Under a drone's belly, two cross tubes carry the legs. This part braces one tube against the body, so that a sideways slide on landing doesn't rack it.

Datum: the belly's underside, y up, x = 0 on the centreline.
- Belly plate: 1.5 mm thick, with slots 10.5 × 2 mm at x = ±85.
- Below, the part lies flat against two tube clamps and shares their M3 screws at (±70, −107.5).
- A hanging camera sways nearby: everything below y = −120 must be free for |x| up to 45.
- Side load: 62 N in the part's own plane.
- Outdoor use, as light as possible. Build rate: 80 a year.

The load lies in the part's own plane, so a flat sheet is the lightest brace. It is laser-cut from 1.5 mm 7075-T6 and anodised. Its edges are broken by 0.25 mm with a chamfer mill, as so thin and open a frame would suffer in a tumbler.

Two tabs, 10 mm wide, stand 1.4 mm into the belly's slots and stay just below the plate's upper face. They need no screws there. Sharing 62 N, they bear on the 1 mm between their broken edges, at 31/(1.4 × 1) = 22 MPa. Two 3.4 mm holes take the clamps' screws.

The frame is 214 mm wide and 128 mm deep. Its lower edge rises to y = −118 in the middle, clear of the camera's sway. A central window of 124 × 94 mm and two smaller ones in each side remove mass and leave a ring of strips round the load path.

The model, in CadQuery:

```python
"""Bay frame. Braces the cross tube against the body; y = 0 is the belly."""

import cadquery as cq

CLEAR = {3: 3.4, 4: 4.5, 5: 5.5, 6.35: 6.6}
DECK = 900  # top of the top plate
PLATE = 1.5
GAP = 42
FLOOR = DECK - PLATE - GAP
BELLY = FLOOR - PLATE
WINDOW_R = 3
TAB_W = 10
TAB_H = 1.4
CROSS_Z = 729
RAIL_X = 70
TEE_SCREW = 18.5
BAY_W, BAY_H, BAY_T, BAY_TAB_X = 214, 128, PLATE, 85
BAY_ARCH = 10  # room for the gimbal to sway on its isolators


def mirrored(points):
    """The points, and their images across x = 0."""
    return [(s * p[0], *p[1:]) for p in points for s in (1, -1)]


w = BAY_W / 2
side = [(48, BAY_ARCH - BAY_H), (66, -BAY_H), (w, -BAY_H), (w, 0)]

frame = (
    cq.Workplane("XY")
    .polyline(side + [(-x, y) for x, y in reversed(side)])
    .close()
    .extrude(BAY_T)
)
frame = frame.edges("|Z and (<X or >X)").edges("<Y").fillet(4)
frame = frame.edges("|Z").filter(lambda e: abs(e.Center().x) < RAIL_X).fillet(10)

tabs = (
    cq.Workplane("XY")
    .pushPoints(mirrored([(BAY_TAB_X, 0)]))
    .rect(TAB_W, 2 * TAB_H)
    .extrude(BAY_T)
)
bay_window = (
    cq.Workplane("XY")
    .center(0, (BAY_ARCH - BAY_H) / 2)
    .rect(124, BAY_H - BAY_ARCH - 24)
    .extrude(BAY_T)
    .edges("|Z")
    .fillet(12)
)
side_windows = (
    cq.Workplane("XY")
    .pushPoints(mirrored([(87, -36), (87, -92)]))
    .rect(18, 48)
    .extrude(BAY_T)
    .edges("|Z")
    .fillet(WINDOW_R)
)
screw_holes = (
    cq.Workplane("XY")
    .pushPoints(mirrored([(RAIL_X, CROSS_Z + TEE_SCREW - BELLY)]))
    .circle(CLEAR[3] / 2)
    .extrude(BAY_T)
)

result = frame.union(tabs).cut(bay_window).cut(side_windows).cut(screw_holes)
```
